The upright tail fin of a surface-swimming toy whale shark has no drive. It trails and sways on one hinge. Datum: the hinge axis, x aft, z up from the tail's centre line, mm.

- The last tail link holds it between two flats, at about z 2.3 and -3.3, with 2.4 mm holes for the pin.
- The pin is a bought 2 x 12 mm grooved pin that must stay fast in the fin and turn in the link.
- The link ends about 3 mm behind the axis and is 11 mm wide there. Swing 25° each way, then a firm stop.
- Load at the stop: 20 N sideways, 35 mm behind the axis.
- Packing leaves 105 mm behind the axis, 70 above and 35 below.
- The upper part stands out of the water, where its weight makes the toy list.
- It should look like a shark's tail, with a long upper lobe. One per toy, 100,000 a year.

Weight above the water tips the toy, so thickness follows height. The blade is about 4 mm thick near the hinge, about 2 mm at z 39 and 1 mm at the upper tip. It reaches from z -29.5 to 57.7 and 69.8 mm aft, with the upper lobe about twice the lower.

It is solid injection moulded ABS. Every section is a foil that thins to both edges, so the mould parts on the middle plane and the blade draws freely. A sliding core pin makes the hinge hole.

The knuckle is 4.2 mm wide and about 5.4 mm tall, which leaves about 0.2 mm of end play between the flats. Its 1.95 mm bore grips the 2 mm pin.

Behind it, a root 6 mm wide forms shoulders that meet the link's end at 25°. The 20 N then levers over about 4.7 mm: 20 x 35/4.7 = 150 N along the knuckle. Beside the bore there are about 12 mm² of plastic, so roughly 12 MPa.

The part in build123d (millimetres):

```python
"""Tail fin."""

import math
from bisect import bisect
from functools import cache
from itertools import accumulate
from build123d import *

DRAFT, CORE_DRAFT = 1.0, 0.6
LEAD_IN = 0.3
FIT = 0.1
PRESS = 0.05
SIDES = (1, -1)
TIP_T = 2.4
HEAD = (
    (0, 3, -9, -12, 2.4, 2.2, 0),
    (0.4, 8, -7.5, -12.7, 2.6, 2.1, 0),
    (1.5, 13, -5.9, -13.5, 2.8, 2.0, 0),
    (4, 18.5, -4.1, -15, 2.9, 2.0, 0),
    (8, 22.5, -2.2, -17, 3.0, 2.0, 0),
    (14, 24.8, 0.2, -19.8, 3.0, 2.0, 0),
    (24, 25.6, 4, -24, 2.9, 2.0, 0),
    (36, 26, 8.5, -28.5, 2.8, 2.15, 0),
    (50, 27, 13.7, -30.8, 2.6, 2.45, 0),
    (70, 29.2, 20.3, -30.8, 2.4, 2.6, 0.1),
    (92, 30.4, 25.3, -30.8, 2.2, 2.7, 0.4),
    (115, 29, 26.6, -30.5, 2.1, 2.9, 0.7),
    (135, 26.2, 26.4, -29, 2.05, 3.0, 0.8),
    (158, 22.8, 25.6, -26.2, 2.05, 2.8, 0.8),
)
ARCH_STEPS = 28
CAUDAL = (
    (-29.5, 28, 31.5, 0.5), (-28.5, 25, 33.5, 0.9), (-26, 21.3, 35, 1.3), (-22, 17, 35.4, 1.6), (-15, 11.8, 34.3, 1.9), (-8, 7.8, 31.8, 2.0),
    (0, 5.6, 30.1, 2.0), (7, 5.6, 32.6, 2.0), (14, 9, 37.8, 1.8), (22, 15.6, 44.7, 1.5), (30, 24, 51.2, 1.3), (39, 34.7, 58.5, 1.1),
    (46.5, 45, 64.5, 1.0), (53, 55.6, 69.2, 0.9), (56, 61.5, 69.8, 0.8), (57.7, 66, 68.6, 0.5),
)  # the upper lobe stands out of the water, so it is thin
CAUDAL_ROOT = ((4.7, 3.0, 6.3), (9, 2.3, 6.0), (14, 1.4, 5.5))  # x, half width, half height
TAIL = (
    (135, 25.8, 23.6, -29, 2.0, 3.2, 0.6), (149, 24.4, 23.2, -27.2, 2.0, 3.2, 0.6), (170, 21.4, 22.3, -24.6, 2.0, 3.2, 0.5),
    (187, 18.2, 21, -21.8, 2.1, 3.0, 0.2), (209, 14.2, 16.5, -17.2, 2.2, 2.9, 0), (232, 11, 12.9, -13.6, 2.3, 2.8, 0),
    (261, 7.8, 9.2, -9.9, 2.5, 2.8, 0), (276, 6.6, 7.7, -8.3, 2.7, 2.9, 0), (292, 5.6, 6.7, -7, 3.0, 3.0, 0), (302, 5, 6.1, -6.3, 3.0, 3.0, 0),
)
RING_WALLS = (1.6, 1.6, 1.5, 1.4, 1.3, 1.3)
HINGE_X = tuple(accumulate((149, 38, 22, 23, 29, 15, 16)))
SWING = (24, 21, 20, 20, 20, 20, 25)  # to each side
EDGES = ((5.5, -14, 4.5, 9, 7, 3.4), (5, -6.5, 3.4, 6.5, 2.8, 3.2), (6, -3, 3.8, 5, 1.6, 1.8), (5, -2.2, 2.8, 3.9, 1.7, 1.8),
         (4.2, -2.8, 2.2, 2.7, 1.3, 1.3), (3.8, -0.8, 2, 2.3, 1.3, 1.3), (3.4, 2.7, 1.3, 2, 1.3, 1.3))
PEG_D = (4.2, 4.2, 4.2, 4.0, 2.0, 2.0, 2.0)
END_PLAY = 0.2
RUBBING = 0.03
TONGUE_T = (2.8, 2.6, 2.5, 2.5, 1.6, 1.6)
TONGUE_RIM = (0.8, 0.7, 0.7, 0.6, 1.4, 1.4, 1.1)
ARM_SEAT = 21.4


def tan(degrees):
    return math.tan(math.radians(degrees))


@cache
def even(rows, count):
    """Rows at even steps, on smooth curves that pass through the given ones and never overshoot them."""
    steps = [math.hypot(b[0] - a[0], max(abs(v - u) for u, v in zip(a[1:4], b[1:4]))) for a, b in zip(rows, rows[1:])]
    rates = [[(v - u) / h for u, v in zip(a, b)] for a, b, h in zip(rows, rows[1:], steps)]
    slopes = [rates[0], *([2 * p * q / (p + q) if p * q > 0 else 0 for p, q in zip(a, b)] for a, b in zip(rates, rates[1:])), rates[-1]]
    run, out = [0, *accumulate(steps)], []
    for i in range(count):
        s = run[-1] * i / (count - 1)
        k = min(bisect(run, s), len(steps)) - 1
        h, t = steps[k], (s - run[k]) / steps[k]
        out.append(tuple((1 + 2 * t) * (1 - t) ** 2 * a + t * (1 - t) ** 2 * h * p + t * t * (3 - 2 * t) * b + t * t * (t - 1) * h * q
                         for a, b, p, q in zip(rows[k], rows[k + 1], slopes[k], slopes[k + 1])))
    return tuple(out)


def row_at(rows, x):
    """The sizes of a lofted body at x."""
    fine = even(rows, 400)
    k = min(max(bisect(fine, (x,)), 1), len(fine) - 1)
    a, b = fine[k - 1], fine[k]
    t = min(max((x - a[0]) / (b[0] - a[0]), 0), 1)
    return tuple(u + t * (v - u) for u, v in zip(a, b))


def arch(centre, across, up, power, ridges=(), ridge=0, skew=0, steps=ARCH_STEPS):
    """Half an outline, from centre + across over centre + up to centre - across. Power 2 is an ellipse; it leans in for draft."""
    centre, across, up = Vector(centre), Vector(across), Vector(up)
    half, high = across.length, up.length
    lean = min(tan(2 * DRAFT) * high, half / 2)
    fine = []
    for k in range(401):
        c, rise = math.cos(k * math.pi / 400), math.sin(k * math.pi / 400) ** (2 / power) if 0 < k < 400 else 0
        side = math.copysign(abs(c) ** (2 / power), c)
        fine.append(complex((half - lean * rise) * side, high * rise * (1 + skew * side)))
    run = [0, *accumulate(abs(b - a) for a, b in zip(fine, fine[1:]))]
    points = []
    for k in range(steps + 1):
        i = min(bisect(run, run[-1] * k / steps), 400) - 1
        way = (fine[i + 1] - fine[i]) / abs(fine[i + 1] - fine[i])
        p = fine[i] + way * (run[-1] * k / steps - run[i]) - 1j * way * ridge * (min(k, steps - k) in ridges)
        points.append(centre + across * (p.real / half) + up * (p.imag / high))
    ends = [(up * way - across * (lean / half)).normalized() * (run[-1] / steps) for way in (1, -1)]
    return Edge.make_spline(points, ends, parameters=list(range(steps + 1)), scale=False)


def foil(z, front, rear, half):
    """A level section of an upright fin, thickest ahead of its middle."""
    turns = [(k + 0.5) * math.pi / 12 for k in range(5, 29)]
    points = [((front + rear - (rear - front) * math.cos(t)) / 2, half * math.sin(t) * (1 + 0.25 * math.cos(t)), z) for t in turns]
    return Face(Wire([Edge.make_spline(points, periodic=True, parameters=list(range(25)))]))


@cache
def upright_fin(rows, count=16):
    with BuildPart() as fin:
        loft([foil(*row) for row in even(rows, count)])
    return fin.part


def bore(x, y, mouth, floor, d, lead_in=LEAD_IN, mode=Mode.SUBTRACT, draft=0):
    """An upright hole from its mouth to its floor, d across at half its depth, with a lead-in."""
    chamfered, lean = [(d / 2 + lead_in, mouth)] if lead_in else [], abs(floor - mouth) / 2 * tan(draft)
    with BuildPart() as hole:
        turned([(0, mouth), *chamfered, (d / 2 + lean, mouth + math.copysign(lead_in, floor - mouth)), (d / 2 - lean, floor), (0, floor)])
    with Locations((x, y, 0)):
        add(hole.part, mode=mode)


def slot(start, end, width, z0, z1, mode=Mode.ADD):
    """An upright tab or slot with round ends about two points."""
    middle = [(a + b) / 2 for a, b in zip(start, end)]
    with BuildSketch(Plane.XY.offset(z0)) as outline:
        SlotCenterPoint(middle, end, width)
    extrude(outline.sketch, amount=z1 - z0, mode=mode)


def turned(profile, mode=Mode.ADD):
    """A body of revolution about z from points (radius, z)."""
    with BuildSketch(Plane.XZ) as section:
        with BuildLine():
            Polyline(profile, close=True)
        make_face()
    revolve(section.sketch, Axis.Z, mode=mode)


def end_play(side):
    """The tail's weight lies on the lower tongues; the upper ones have play."""
    return RUBBING if side < 0 else END_PLAY


@cache
def seat(hinge, side):
    """How far from the centre line the face lies that a hinge's upper (1) or lower (-1) tongue runs on."""
    x = HINGE_X[hinge] + EDGES[hinge][0]
    if hinge == 0:
        return ARM_SEAT if side > 0 else -row_at(HEAD, x)[3] - TIP_T
    _, half, top, bottom, above, below, _ = row_at(TAIL, x)
    high, power, wall = *((top, above) if side > 0 else (-bottom, below)), RING_WALLS[hinge - 1]
    swept = tongue_width(hinge) / 2 + EDGES[hinge][0] * tan(SWING[hinge])
    under_wall = (high - wall) * (1 - (swept / (half - wall)) ** power) ** (1 / power) + end_play(side) + 0.18
    under_rib = seat(hinge - 1, side) - end_play(side) - TONGUE_T[hinge - 1] - (x - HINGE_X[hinge - 1]) * tan(CORE_DRAFT)
    return min(under_wall - 2 * FIT, under_rib - FIT / 2, high - wall - 2 * FIT)


def tongue_width(hinge):
    return PEG_D[hinge] + 2 * TONGUE_RIM[hinge]


def knuckle_faces():
    return [side * (seat(6, side) - end_play(side)) for side in SIDES]


with BuildPart() as piece:
    add(upright_fin(CAUDAL, 40))
    loft([Face(Wire([arch((x, 0, 0), (0, 0, high * s), (0, half * s, 0), 2.6, steps=12) for s in SIDES])) for x, half, high in CAUDAL_ROOT])
    top, bottom = knuckle_faces()
    slot((0, 0), (CAUDAL_ROOT[0][0], 0), tongue_width(6), bottom, top)
    bore(0, 0, top, bottom, PEG_D[6] - PRESS)

result = piece.part
```
